This panel carries one small and one large fitting on the outside of a round polypropylene hull, 270 mm in outer radius. Three go on each robot, 30 a year.

Take the wall's top edge and the panel's centre line as datum:
- small fitting: M10 stem, 37 to one side, 20 down; wall opening 24
- large fitting: M22 stem with two flats 20 apart, 37 to the other side, 27 down; O-ring 22.5 x 1.5 under its head, nut 26 across flats inside; wall opening 38
- both heads bear on a flat face at radius 276, and their axes are parallel
- a lug above, 130 wide, ends at the same radius
- a 5.4 dowel hole in the wall, 65 down
- the deck, 86 down; a 4 mm weld bead must fit above it

The large fitting must not turn when its switch or cap is twisted by hand. Salt water, sun, 1 m immersion.

Two parallel fittings 74 mm apart can't seat on a curved wall, so the panel is a flat face with a hollow back. It thickens from 6 mm at the middle to 14 at the ends. I rout it from polypropylene plate and weld it all round to the wall and lug.

It is 130 wide to match the lug. At 78 high it ends 8 mm above the deck, twice the weld bead.

The large hole is a double D, 22.3 across with flats 20.2 apart, which stops the stem turning. It lies wholly inside the O-ring, so the seal runs on unbroken plastic. The small fitting has a plain 10.2 hole. Behind them, recesses of 36 and 22 mm thin the panel to 5 mm, so the nuts find flat seats and enough thread. Each recess is 2 mm smaller than its wall opening. A 4.8 mm blind hole in the back takes the dowel that places the panel for welding.

The part in CadQuery (millimetres):

```python
"""Service panel."""

import math
import cadquery as cq

M10_CLEAR = 10.2
HULL_R = 270
WALL_TOP = 363
DOWEL_IN = 3.5
DOWEL_SEAT = 4.8
DOWEL_Z = 298
PAD_FACE, PAD_SEAT = 276, 5
PANEL_W, PANEL_H, PANEL_CORNER = 130, 78, 4  # a panel ends 8 over the deck, which leaves room for its weld bead of 4
GLAND_ZS = (343, 319)
GLAND_ROOM = 24  # both openings in the wall end 8 under its top edge
FITTING_Y, FITTING_Z = 37, 336
M22_CLEAR, FITTING_ROOM = 22.3, 38  # panel fittings of 22 mm; room for a socket spanner behind them
M22_FLATS, KEY_PLAY, KEY_CORNER = 20, 0.2, 2.5  # two flats on each stem, in a double-D hole that lies wholly inside the O-ring
SEAT_MARGIN = 1  # by which a pad's nut seat lies inside the wall's opening
SERVICE_HOLES = [(-FITTING_Y, GLAND_ZS[0], M10_CLEAR, GLAND_ROOM), (FITTING_Y, FITTING_Z, M22_CLEAR, FITTING_ROOM)]


def pad_depth(width):
    return PAD_FACE - math.sqrt(HULL_R**2 - (width / 2) ** 2)


def keyed_hole():
    """The double-D hole of an M22 fitting."""
    return (
        cq.Sketch()
        .circle(M22_CLEAR / 2)
        .rect(M22_FLATS + KEY_PLAY, 2 * M22_CLEAR, mode="i")
        .reset()
        .vertices()
        .fillet(KEY_CORNER)
        .reset()
    )


hull = cq.Workplane("XZ", origin=(0, 0, -PAD_FACE)).circle(HULL_R).extrude(2 * PANEL_H, both=True)

pad = (
    cq.Workplane("XY")
    .center(0, -PANEL_H / 2)
    .rect(PANEL_W, PANEL_H)
    .extrude(-pad_depth(PANEL_W) - 1)
    .edges("|Z and <Y")
    .fillet(PANEL_CORNER)
    .cut(hull)
)

for across, z, hole, room in SERVICE_HOLES:
    seat = (
        cq.Workplane("XY", origin=(across, z - WALL_TOP, -PAD_SEAT))
        .circle(room / 2 - SEAT_MARGIN)
        .extrude(-3 * PAD_SEAT)
    )
    opening = cq.Workplane("XY", origin=(across, z - WALL_TOP, 0))
    if hole == M22_CLEAR:
        opening = opening.placeSketch(keyed_hole())
    else:
        opening = opening.circle(hole / 2)
    pad = pad.cut(seat).cut(opening.extrude(-PAD_SEAT))

dowel = (
    cq.Workplane("XY", origin=(0, DOWEL_Z - WALL_TOP, HULL_R - PAD_FACE))
    .circle(DOWEL_SEAT / 2)
    .extrude(DOWEL_IN, both=True)
)

result = pad.cut(dowel)
```
